Carries one pull-out stock tray in a vending kiosk. x from the cabinet's middle, y inward from its front, z from the tray's underside.
- Two ball slides, 35 wide, stand on it at z = -10, at x = -31 and 161, from y = 8 to 168. M4 threads from below at y = 78 and 156.
- Two steel uprights, 30 wide, at x = -109 and 193, front faces at y = 172.5, with M4 threads at z = 5.
- A magnet, 16 across and 4.5 thick, with an M3 screw, at x = 78, z = 10, must touch the tray's rear wall at y = 166.
- Load: 4.5 kg, its centre at y = 87, pulled forward by 120.
- The next tray's wall ends at z = -40.
- 2,500 a year.

Pulled out, the tray's weight hangs 205 mm in front of the uprights: 4.5 x 9.81 x 0.205 = 9 N m. Two screws alone, at one height, cannot hold that, so the shelf needs something to push with below them. Its side webs reach down to z = -38 and bear on the uprights. With 43 mm between screws and web feet, the two M4 together pull about 210 N.

It is laser cut and folded from one blank of 2 mm S235. The webs taper from 28 deep at the rear, where the moment is greatest, to 16 at the front, and a 16 mm lip stiffens the front edge. They end 2 above the tray below.

The rear flange stands up to z = 18 and takes the upright screws and a clinch nut for the magnet. At 2 mm thick it puts the magnet's face exactly at y = 166. A window of 146 x 72 between the slides saves weight. The front ends at y = 62, ahead of the slides' front screws.

CAD program (build123d, mm):

```python
"""Shelf. Carries two slides. The rear flange hangs on the uprights, and the webs bear against them below it."""

from build123d import *

WIDTH = 599
HALF = WIDTH / 2
UPRIGHT_X = (-109, 193)
UPRIGHT_Y = 172.5
CLEAR_M4 = 4.5
NUT_M3 = 4.2
RELIEF = 2  # beside a flange that ends inside its blank
SLIDE_X = (-31, 161)
SLIDE_H = 10
RAIL_SCREW_Y = (78, 156)
SHELF_X, SHELF_Y, SHELF_T = (-121, 205), 62, 2
SHELF_WEB, SHELF_LIP, SHELF_FLANGE, SHELF_SCREW_Z = (16, 28), 16, 28, 5
SHELF_WINDOW = (146, 72)
MAGNET_AT = (78, 10)


def mid(pair):
    return (pair[0] + pair[1]) / 2


def span(pair):
    return abs(pair[1] - pair[0])


def across(y):
    """The upright plane parallel to the wall at y; its normal points into the room."""
    return Plane.XZ.offset(-y)


def patch(xs, ys, radius=0):
    """A rectangle between two pairs of edges."""
    with BuildSketch() as shape:
        with Locations((mid(xs), mid(ys))):
            RectangleRounded(span(xs), span(ys), radius) if radius else Rectangle(span(xs), span(ys))
    return shape.sketch


def bent(corners, t, radii=None):
    """Section of folded sheet: one face runs through the corners, the metal lies to its left; radii are inside ones, one thickness if left out."""
    face = [Vector(corner) for corner in corners]
    ways = [(b - a).normalized() for a, b in zip(face, face[1:])]
    lefts = [Vector(-way.Y, way.X) for way in ways]
    other = [p + (a + b) * (t / (1 + a.dot(b))) for p, a, b in zip(face, lefts[:1] + lefts, lefts + lefts[-1:])]
    bends = list(zip(radii or [t] * len(ways), (a.cross(b).Z > 0 for a, b in zip(ways, ways[1:]))))
    with BuildSketch() as section:
        with BuildLine():
            FilletPolyline(*face, radius=[r + t * left for r, left in bends])
            FilletPolyline(*other, radius=[r + t * (not left) for r, left in bends])
            Line(face[0], other[0])
            Line(face[-1], other[-1])
        make_face()
    return section.sketch


top, t = -SLIDE_H, SHELF_T
inset = 2 * t + RELIEF
flat_x, flat_y = (SHELF_X[0] + inset, SHELF_X[1] - inset), (SHELF_Y + inset, UPRIGHT_Y - inset)
with BuildPart() as shelf:
    with BuildSketch(across(UPRIGHT_Y)):
        add(bent([(SHELF_X[1], top - SHELF_WEB[1]), (SHELF_X[1], top), (SHELF_X[0], top), (SHELF_X[0], top - SHELF_WEB[1])], t))
    extrude(amount=UPRIGHT_Y - flat_y[0])
    with BuildSketch(Plane.YZ):  # the webs grow toward the wall
        Polygon((flat_y[0], top - SHELF_WEB[0]), (flat_y[0], top - SHELF_WEB[1]), (flat_y[1] - 20, top - SHELF_WEB[1]), align=None)
    extrude(amount=HALF, both=True, mode=Mode.SUBTRACT)
    with BuildSketch(Plane.XY.offset(top)):
        add(patch((flat_x[0] - RELIEF + 0.5, flat_x[1] + RELIEF - 0.5), (flat_y[1], UPRIGHT_Y)))
        with Locations((mid(SLIDE_X), mid(flat_y))):
            RectangleRounded(*SHELF_WINDOW, 10)
        with Locations(*[(x, y) for x in SLIDE_X for y in RAIL_SCREW_Y]):
            Circle(CLEAR_M4 / 2)
    extrude(amount=-t, mode=Mode.SUBTRACT)
    with BuildSketch(Plane.YZ.offset(flat_x[0])):
        add(bent([(flat_y[1], top - t), (UPRIGHT_Y, top - t), (UPRIGHT_Y, top + SHELF_FLANGE)], t))
        add(bent([(flat_y[0], top), (SHELF_Y, top), (SHELF_Y, top - SHELF_LIP)], t))
    extrude(amount=span(flat_x))
    fillet(shelf.edges().filter_by(Axis.Y).group_by(Axis.Z)[-1], 3)
    with BuildSketch(across(UPRIGHT_Y)):
        with Locations(*[(x, SHELF_SCREW_Z) for x in UPRIGHT_X]):
            Circle(CLEAR_M4 / 2)
        with Locations(MAGNET_AT):
            Circle(NUT_M3 / 2)
    extrude(amount=t, mode=Mode.SUBTRACT)

result = shelf.part
```
